An upright air cylinder drives the lever of a bench press and must swing by 2.6° about a fixed 12 mm pin, which crosses the 52 mm gap between two side plates. Design the piece between pin and cylinder: the cylinder's rear face, 50 mm wide and 92 mm deep, stands 24 mm above the pin's axis and has two M8 threads, 18 mm deep, 22 mm before and behind that axis. It pushes down with 1,870 N at 6 bar and pulls up with 1,750 N on the return, up to 1,000 times an hour and without regular greasing; for service, cylinder and mount slide out downward together between the plates, and 300 sets are built a year.

This is a T-shaped block: a flange under the cylinder and a boss around the pin.

- **Boss:** it is 51.6 mm wide, so the plates guide it with 0.2 mm a side. A 14 mm bore takes a dry-running bush 15 mm long at each end: 1,870 N / (2 x 12 x 15) = 5 N/mm². The boss has a 12 mm radius, which leaves 5 mm of wall.
- **Flange:** it is 10 mm thick and 64 mm long, within the cylinder's own depth, so it follows the same way out. On the return each screw pulls 875 N, 10 mm from the boss: 8.75 N m, about 10 N/mm².
- **Corners:** 3 mm fillets join boss and flange, and still clear the 13 mm heads of the M8 screws.

At such stresses 6061-T6 is ample and quick to mill from flat bar. Both bush seats are reamed in line through one bore.

The part in FreeCAD (millimetres):

```python
"""Cylinder mount. The pivot runs along z, the cylinder stands on the face y = MOUNT_H."""

from math import sqrt

import FreeCAD as App
import Part
from FreeCAD import Vector

BACK = Vector(0, 1, 0)
HANDS = (-1, 1)  # before and behind the pin, along x
CLEAR = {3: 3.4, 4: 4.5, 5: 5.5, 6: 6.6, 8: 9}
END_PLAY = 0.2
GAP = 52
INNER = GAP / 2
BUSH_WALL = 1
CLEVIS_D = 12
MOUNT_H, MOUNT_T, MOUNT_L, MOUNT_R, MOUNT_FILLET, MOUNT_SCREW = 24, 10, 64, 12, 3, 22

half, under = MOUNT_L / 2, MOUNT_H - MOUNT_T
reach = INNER - END_PLAY
foot = MOUNT_R + MOUNT_FILLET
crown = MOUNT_FILLET * (1 - 1 / sqrt(2))


def at(x, y):
    """A point of the outline, on the low end face."""
    return Vector(x, y, -reach)


outline = [
    Part.LineSegment(at(-half, MOUNT_H), at(-half, under)),
    Part.LineSegment(at(-half, under), at(-foot, under)),
    Part.Arc(at(-foot, under), at(-MOUNT_R - crown, under - crown), at(-MOUNT_R, under - MOUNT_FILLET)),
    Part.LineSegment(at(-MOUNT_R, under - MOUNT_FILLET), at(-MOUNT_R, 0)),
    Part.Arc(at(-MOUNT_R, 0), at(0, -MOUNT_R), at(MOUNT_R, 0)),
    Part.LineSegment(at(MOUNT_R, 0), at(MOUNT_R, under - MOUNT_FILLET)),
    Part.Arc(at(MOUNT_R, under - MOUNT_FILLET), at(MOUNT_R + crown, under - crown), at(foot, under)),
    Part.LineSegment(at(foot, under), at(half, under)),
    Part.LineSegment(at(half, under), at(half, MOUNT_H)),
    Part.LineSegment(at(half, MOUNT_H), at(-half, MOUNT_H)),
]
mount = Part.Face(Part.Wire([e.toShape() for e in outline])).extrude(Vector(0, 0, 2 * reach))
mount = mount.cut(Part.makeCylinder(CLEVIS_D / 2 + BUSH_WALL, 2 * reach, at(0, 0)))
for hand in HANDS:
    mount = mount.cut(Part.makeCylinder(CLEAR[8] / 2, MOUNT_T, Vector(hand * MOUNT_SCREW, under, 0), BACK))

result = mount
Part.show(result)
```
